I need the coupling between a lift-off plate tray and its drive. Users raise the tray's front edge by hand, tip it and take it away, then drop it back on. No tools, no jamming.

Datum: the tray's top is z = 0, its rear edge y = 0 with y forward, and its middle x = 0. The drive has two prongs, 6 wide, at x = ±18.5. Each is 8 mm of metal from z = 1 to 9 as far as y = 2, then a toe with its top at z = 4 as far as y = 9.5. On each toe, at y = 6, stands a 3 mm pin up to z = 9 that bears only between z = 7.2 and 7.8. The drive pushes along x with 30 N at most. It must not carry or lift the tray. The tray has a slot for each prong to pass through as it is lifted off, 7.6 wide, open to the rear and reaching y = 10.3.

The plate's seat begins at y = 21, a wall stands behind the tray at y = -2, and an arm comes down to z = 33. Wash liquid drips on all this. Quantity: 400 a year.

Acetal slides on steel pins without grease and doesn't mind wash liquid. The block is milled from plate, 57 x 15 x 12 mm, with the holes that locate it made in one set-up.

Each pin gets a 3.1 mm hole with a lead-in, so the tray drops on easily and has only 0.1 mm of play. If one pin took all 30 N on its 3 x 0.6 mm land, the pressure would be 17 MPa, which acetal bears.

Stepped pockets clear the prongs by 0.8 mm at the sides and front and by 1.2 mm above. So the drive never touches the block except at the pins, and the tray keeps its own height.

The pin holes are open at the top, and a 1.5 mm hole drains each one to the front. Two dowel seats and two M3 threads in the underside fix the block from below, which leaves no screw heads on top to wipe round.

The model, in build123d:

```python
"""Carrier block; the carrier is the tray. It drops over the prongs of the drive's tongue, with a hole for each pin.

About the middle of its underside, 7.5 in front of the tray's rear edge; y runs backward here, against the brief's.
The constants give places in the whole machine, where the tray's top is z = 71 and its rear edge y = -9.5.
"""

from build123d import *

UP, DOWN, LEFT, RIGHT, FRONT, BACK = (0, 0, 1), (0, 0, -1), (-1, 0, 0), (1, 0, 0), (0, -1, 0), (0, 1, 0)
ON_BASE = (Align.CENTER, Align.CENTER, Align.MIN)
SIDES = (-1, 1)
DOWEL = (3, 8)
DOWEL_FREE = 3.1
DOWEL_SET = 4
LEAD_IN, DOWEL_LEAD_IN = 0.5, 0.3
DECK_Z = 65
CARRIER_GAP = 1
CARRIER_Z = DECK_Z + CARRIER_GAP
CARRIER_T = 5
CARRIER_Y = (-174.5, -9.5)
CARRIER_TOP = CARRIER_Z + CARRIER_T
BLOCK, BLOCK_R, DRIVE_PIN_X, DRIVE_PIN_Y = (57, 15, 12), 4, 18.5, -15.5
BLOCK_Y, BLOCK_SCREW_X, BLOCK_DOWEL_X = CARRIER_Y[1] - BLOCK[1] / 2, 10, 25.5
TONGUE_Z = 77
TONGUE_T = 3
PRONG = 6
RISER_Y = (-11.5, -8.5)
TOE_Y = -19
TOE_DROP = 5
PRONG_PLAY, PRONG_FLOAT, NOTCH_R = 0.8, 1.2, 2  # the carrier lies on the deck alone and floats on the pins


def at(x, y, z, way=UP, x_dir=None):
    """The place of a copy whose own z points that way."""
    return Location(Plane((x, y, z), x_dir=x_dir or (BACK if way in (LEFT, RIGHT) else RIGHT), z_dir=way))


def outline(corners):
    """A polygon of (x, y, corner radius)."""
    with BuildSketch() as sketch:
        Polygon(*[c[:2] for c in corners], align=None)
        for x, y, radius in corners:
            if radius:
                fillet(sketch.vertices().sort_by_distance((x, y, 0))[0], radius)
    return sketch.sketch


def frame_of(x0, x1, y0, y1, radius=0):
    return [(x0, y0, radius), (x1, y0, radius), (x1, y1, radius), (x0, y1, radius)]


def turned(profile):
    """A body of revolution about z from (radius, z)."""
    with BuildPart() as part:
        with BuildSketch(Plane.XZ):
            Polygon(*profile, align=None)
        revolve(axis=Axis.Z)
    return part.part


def reamed(d, depth, lead_in):
    """The room of a blind seat below z = 0, with its lead-in; the drill goes 0.5 deeper than the reamer."""
    r, core = d / 2, round(d - 0.2, 1) / 2
    return turned([(0, 0), (r + lead_in, 0), (r, -lead_in), (r, -depth), (core, -depth), (core, -depth - 0.5), (0, -depth - 0.5)])


def led_in(d, depth, lead_in):
    """The room of a plain hole below z = 0, with its lead-in."""
    return turned([(0, 0), (d / 2 + lead_in, 0), (d / 2, -lead_in), (d / 2, -depth), (0, -depth)])


DRIVE_PINS, BLOCK_SCREWS, BLOCK_DOWELS = ([(s * x, y) for s in SIDES] for x, y in ((DRIVE_PIN_X, DRIVE_PIN_Y), (BLOCK_SCREW_X, BLOCK_Y), (BLOCK_DOWEL_X, BLOCK_Y)))


def notches(front, origin):
    """The room for both prongs of the tongue from there to the back, in a piece whose y = 0 lies at origin."""
    return [frame_of(x - PRONG / 2 - PRONG_PLAY, x + PRONG / 2 + PRONG_PLAY, front - PRONG_PLAY - origin, CARRIER_Y[1] + 6 - origin, NOTCH_R) for x, _ in DRIVE_PINS]


RISER_ROOF = TONGUE_Z + TONGUE_T + PRONG_FLOAT - CARRIER_TOP
TOE_ROOF = RISER_ROOF - TOE_DROP
DRAIN_D, DRAIN_Z, BLOCK_TAP = 1.5, 7, 8

with BuildPart() as block:
    Box(*BLOCK, align=ON_BASE)
    fillet(block.edges().filter_by(Axis.X).group_by(Axis.Z)[-1].sort_by(Axis.Y)[0], BLOCK_R)
    for front, roof in ((TOE_Y, TOE_ROOF), (RISER_Y[0], RISER_ROOF)):
        with BuildSketch():
            add([outline(notch) for notch in notches(front, BLOCK_Y)])
        extrude(amount=roof, mode=Mode.SUBTRACT)
    with Locations(*[at(x, y - BLOCK_Y, TOE_ROOF, DOWN) for x, y in DRIVE_PINS]):
        add(led_in(DOWEL_FREE, BLOCK[2], LEAD_IN), mode=Mode.SUBTRACT)
    with Locations(*[at(x, y - BLOCK_Y, DRAIN_Z, FRONT) for x, y in DRIVE_PINS]):
        Cylinder(DRAIN_D / 2, BLOCK[1], align=ON_BASE, mode=Mode.SUBTRACT)  # the pins' holes drain to the front
    with Locations(*[at(x, 0, 0, DOWN) for x, _ in BLOCK_DOWELS]):
        add(reamed(DOWEL[0], DOWEL_SET + 0.5, DOWEL_LEAD_IN), mode=Mode.SUBTRACT)
    with Locations(*[(x, 0) for x, _ in BLOCK_SCREWS]):
        Cylinder(3 / 2, BLOCK_TAP, align=ON_BASE, mode=Mode.SUBTRACT)
        Cylinder(2.5 / 2, BLOCK_TAP + 1, align=ON_BASE, mode=Mode.SUBTRACT)

result = block.part
```
